Grippers bolt to the last turning piece of a palletizing robot, and their face must follow ISO 9409-1-40-4-M6. From that face inward, the piece runs in a lip seal for a 25 mm shaft at 10 to 14 mm, and in two angular-contact bearings 71904 (20 x 37 x 9 mm) at 19 to 28 and 37 to 46 mm. A gear with an 11.96 mm stem enters from behind, carries a 4 x 4 x 25 key and ends 17.2 mm short of the face, where an M4 screw with a 16 mm washer pulls it home: its 24 mm shoulder then clamps the inner rings of both bearings, so our piece must end just short of the rear one's back. A rubber plug for an 18 mm bore closes the hole in front of the screw, 7 to 11 mm from the face. The load is 6 kg with its centre 150 mm out and 80 mm off the axis, and 18 Nm of peak torque. We make 600 a year, for dusty, splashed halls.

The standard settles the face: a 50 mm outer pilot, a 25 mm recess, and four M6 threads and a 6 mm dowel hole on a 40 mm circle. The disc is 9 mm thick, so the threads go right through. Gripper screws may reach in 9 mm at most: the seal's cap, which doesn't turn with the disc, stands 1 mm behind it, and a longer screw would strike it.

Behind it the stem steps to 25 mm for the seal and to 20.01 mm for the bearings, whose front ring stops at the 25 mm shoulder. Making disc and stem in one piece leaves no joint that could run out. The 12 mm bore takes the gear's stem, and an 18 mm pocket in front of it gives the washer room.

The keyway leaves about 2 mm of wall at its corners, enough here: the load's weight bends the journal with at most 60 N x 0.19 m = 11.4 Nm, under 20 MPa. It is turned from 42CrMo4 and broached, the seal track is induction-hardened to about 55 HRC, since dust under the lip would groove a softer one, and journal and seal track are ground.

The model, in OpenSCAD:

```openscad
// Tool flange. The face for the gripper lies at z = 65, and the stem runs from it toward lower z.

$fn = 96;
eps = 0.01;

FLANGE = 65;
TIGHT = 0.01;  // bearing journals and seats, k6 and M7
KEY_WIDTH = 4;
KEY_IN_HUB = 1.8;

TRUNNION_FOOT = 19;
MITRE_END = 48;

// ISO 9409-1-40-4-M6
START = TRUNNION_FOOT + 0.2;
EDGE = 0.5;
JOURNAL = 20 + TIGHT;
JOURNAL_END = 46;
COLLAR = 25;
COLLAR_END = 56;
RIM = 50;
SHAFT_BORE = 12;
SCREW_BORE = 18;
SCREW_BORE_END = FLANGE - 6;
SPIGOT_BORE = 25;
PITCH_CIRCLE = 40;

// The half section (radius, z), with a lead-in on every outer corner.
module half_section() {
    polygon([
        // outside, upward
        [JOURNAL / 2 - EDGE, START],
        [JOURNAL / 2, START + EDGE],
        [JOURNAL / 2, JOURNAL_END],
        [COLLAR / 2 - EDGE, JOURNAL_END],
        [COLLAR / 2, JOURNAL_END + EDGE],
        [COLLAR / 2, COLLAR_END],
        [RIM / 2 - EDGE, COLLAR_END],
        [RIM / 2, COLLAR_END + EDGE],
        [RIM / 2, FLANGE - EDGE],
        [RIM / 2 - EDGE, FLANGE],
        // inside, downward
        [SPIGOT_BORE / 2 + EDGE, FLANGE],
        [SPIGOT_BORE / 2, FLANGE - EDGE],
        [SPIGOT_BORE / 2, SCREW_BORE_END],
        [SCREW_BORE / 2 + EDGE, SCREW_BORE_END],
        [SCREW_BORE / 2, SCREW_BORE_END - EDGE],
        [SCREW_BORE / 2, MITRE_END],
        [SHAFT_BORE / 2 + EDGE, MITRE_END],
        [SHAFT_BORE / 2, MITRE_END - EDGE],
        [SHAFT_BORE / 2, START + EDGE],
        [SHAFT_BORE / 2 + EDGE, START]
    ]);
}

module keyway(diameter, start, end) {
    translate([0, -KEY_WIDTH / 2, start - eps])
        cube([diameter / 2 + KEY_IN_HUB, KEY_WIDTH, end - start + 2 * eps]);
}

// Plain hole from mouth down to end.
module bore(diameter, mouth, end) {
    translate([0, 0, end])
        cylinder(h = mouth - end + eps, d = diameter);
}

// Bore that fits something, with a lead-in.
module seat(diameter, mouth, end, lead = 0.5) {
    bore(diameter, mouth, end);
    translate([0, 0, mouth - lead])
        cylinder(h = lead + eps, r1 = diameter / 2, r2 = diameter / 2 + lead + eps);
}

difference() {
    rotate_extrude() half_section();

    keyway(SHAFT_BORE, START, MITRE_END);

    // tool screws
    for (angle = [45 : 90 : 315])
        rotate([0, 0, angle])
            translate([PITCH_CIRCLE / 2, 0, 0])
                bore(6, FLANGE, MITRE_END);

    // tool dowel
    translate([0, PITCH_CIRCLE / 2, 0])
        seat(6, FLANGE, MITRE_END, lead = 0.3);
}
```
